- Covers an adjusting screw and its lock nut on the outside of a gearbox, against dirt, spray and casual tampering.
- Datum: a flat round spot-face on the gearbox, 18 mm across, on the screw's axis.
- On the face lies a sealing washer, 13 mm across and 1 mm thick.
- Then an M8 nut, 13 mm across flats, 15 mm over corners, up to 7.8 mm from the face. Its edges are chamfered.
- The M8 screw stands 10 mm from the face, or up to 13 mm when adjusted.
- The next screw is 50 mm away.
- A fitter pushes the cap on and pulls it off by hand; it must not fall off.
- Outdoors, -10 °C and up.
- Two per gearbox, 10,000 a year.

Holding on without a fastener calls for a part that stretches, so the cap is soft TPE, injection moulded in one piece.

The bore is 13.3 mm at the mouth. The nut's corners measure 15 mm, so the cap stretches about 13% and grips them. Just inside the mouth a bead narrows to 12.6 mm. It snaps past the nut, closes round the 13 mm washer and catches behind the nut's corners. The same softness lets the bead strip off the mould's core, so no slide is needed.

The wall is about 1.8 mm throughout, which fills evenly and still folds over the nut. Outside, the cap is 17 mm across and just under 20 mm long. Its domed end sheds water. Inside there are almost 18 mm on the axis, so the screw has room even when it is backed out to 13 mm.

The model, in CadQuery:

```python
"""Stop cap. Soft; it stretches over the lock nut's corners, and a bead in its mouth catches behind them"""

import math
import cadquery as cq

CAP_D = 17
CAP_L = 20
NUT_AF = 13
STOP_SEAL_T = 1

r, bead, room, dome = CAP_D / 2, NUT_AF / 2 - 0.2, NUT_AF / 2 + 0.15, CAP_L - CAP_D / 2
outer, inner = r - 0.3, room - 0.2
c45 = math.sqrt(0.5)

cap = (
    cq.Workplane("XZ")
    .moveTo(0, dome + outer)
    .threePointArc((outer * c45, dome + outer * c45), (outer, dome))
    .lineTo(r, 0)
    .lineTo(room, 0)
    .lineTo(bead, 0.5)
    .lineTo(bead, STOP_SEAL_T)
    .lineTo(room, STOP_SEAL_T + 0.4)
    .lineTo(inner, dome)
    .threePointArc((inner * c45, dome + inner * c45), (0, dome + inner))
    .close()
    .revolve(360, (0, 0, 0), (0, 1, 0))
)

result = cap
```
